Each coil of a servo motor, 30 turns of 1.0 mm wire, needs a former that insulates it from its iron tooth. The tooth is 8.5 mm wide and 68 mm long and is pushed in from the axis side. Radially there is room from 33.25 to 44.7 mm from the motor's axis, and to 50 mm beyond the iron's ends; identical coils stand 30° to each side, with 0.25 mm paper between. Lengthwise, from the middle of the tooth, 43 mm is free in front. At the rear a circuit board lies at 45 mm, rests on the formers and is soldered to two Ø1.2 × 10 pins per former, at 45.3 mm radius and 4.5 mm either side of centre. The winding runs near 100 °C and is varnished and baked. Twelve go into a motor, 240,000 into a year's production.

Glass-filled, flame-retardant PA6 can be moulded with 0.9 mm walls and stands the heat, and the two pins are moulded in. The cheeks are 85 mm long and thin from 1.0 to 0.9 mm towards their edges for draft. Between them 9.3 mm is left, enough for eight turns a layer, so 30 turns take four layers.

The cheeks' widths follow the 15° line to the next coil and stop 0.2 mm short of it, which leaves a gap for the paper. The window narrows inwards by 0.55° a side for draft, from 8.8 to 8.58 mm, so it fits the tooth most closely at the tip. At the rear, a 2.8 mm slot in the outer cheek lets the wire start reach the first layer without crossing the others. Posts round the pins hold them 4.5 mm deep, and two seats rise 2.5 mm beyond the cheek to carry the board.

The part in CadQuery (millimetres):

```python
"""Bobbin."""

from math import radians, tan
import cadquery as cq

TEETH = 12
STACK_L = 68
TIP_X = 33
YOKE_X = 44.7
TOOTH_W = 8.5
PHASE_GAP = 0.4
BOBBIN_L, BOBBIN_WALL, CHEEK_T, BOBBIN_DRAFT = STACK_L + 17, 0.9, 1, 0.55
BOBBIN_X, BOBBIN_BACK, WINDOW_W, WINDOW_L = TIP_X + 0.3, YOKE_X - 0.1, TOOTH_W + 0.3, STACK_L + 0.5
TUBE_W, TUBE_L, TUBE_R = WINDOW_W + 2 * BOBBIN_WALL, STACK_L + 6, 2.4
WIRE_SLOT = 2.8
PIN_X = 45.3
PIN_Y = 4.5
PIN_D = 1.2
PIN_L = 10
PIN_DEPTH = 4.5
POST_W, POST_L, POST_H, STAND_OFF, STAND_OFF_W, STAND_OFF_Y = 3.4, 5.7, 2.2, 2.5, 2, 9


def slope(depth, angle):
    return depth * tan(radians(angle))


PINS = [(PIN_X, -PIN_Y), (PIN_X, PIN_Y)]
PIN_PLACES = [(x, y, BOBBIN_L / 2 - PIN_DEPTH) for x, y in PINS]


def slot_half_width(x):
    return slope(x, 180 / TEETH) - PHASE_GAP / 2


def make_terminal():
    """Its neck anchors it in the moulding."""
    r, neck = PIN_D / 2, PIN_D / 2 - 0.2
    return (
        cq.Workplane("XZ")
        .polyline([(0, 0), (r, 0), (r, 1), (neck, 1.2), (neck, 2), (r, 2.2), (r, PIN_L - 0.5), (neck, PIN_L), (0, PIN_L)])
        .close()
        .revolve(360, (0, 0), (0, 1))
    )


end = BOBBIN_L / 2
depth = BOBBIN_BACK - BOBBIN_X
bobbin = (
    cq.Workplane("YZ", origin=(BOBBIN_X, 0, 0))
    .rect(TUBE_W, TUBE_L)
    .extrude(depth)
    .edges("|X")
    .fillet(TUBE_R)
)

# Two cheeks, thinner toward their edges for draft
for face, way in ((BOBBIN_X, 1), (BOBBIN_BACK, -1)):
    edge, half = face + way * BOBBIN_WALL, slot_half_width(min(face, face + way * BOBBIN_WALL))
    cheek = (
        cq.Workplane("XY")
        .polyline([(face, -half), (edge, -half), (face + way * CHEEK_T, 0), (edge, half), (face, half)])
        .close()
        .extrude(end, both=True)
    )
    bobbin = bobbin.union(cheek)

# The window narrows toward the tooth tip
narrowing = 2 * slope(depth, BOBBIN_DRAFT)
window = (
    cq.Workplane("YZ", origin=(BOBBIN_X, 0, 0))
    .rect(WINDOW_W - narrowing, WINDOW_L - narrowing)
    .workplane(offset=depth)
    .rect(WINDOW_W, WINDOW_L)
    .loft(ruled=True)
)
bobbin = bobbin.cut(window)

# At the outer cheek's rear end: a slot down to the first layer, two posts moulded round the terminal pins, and two seats for the board
bobbin = bobbin.cut(
    cq.Workplane("XY", origin=(BOBBIN_BACK, 0, end)).box(4 * CHEEK_T, WIRE_SLOT, BOBBIN_L - TUBE_L)
)
for y, width, length in ((PIN_Y, POST_W, POST_L), (STAND_OFF_Y, STAND_OFF_W, POST_L + STAND_OFF)):
    posts = (
        cq.Workplane("XY", origin=(BOBBIN_BACK, 0, end - POST_L))
        .pushPoints([(0, y), (0, -y)])
        .box(POST_H, width, length, centered=(False, True, False))
    )
    bobbin = bobbin.union(posts)
for place in PIN_PLACES:
    bobbin = bobbin.cut(make_terminal().translate(place))

result = bobbin
```
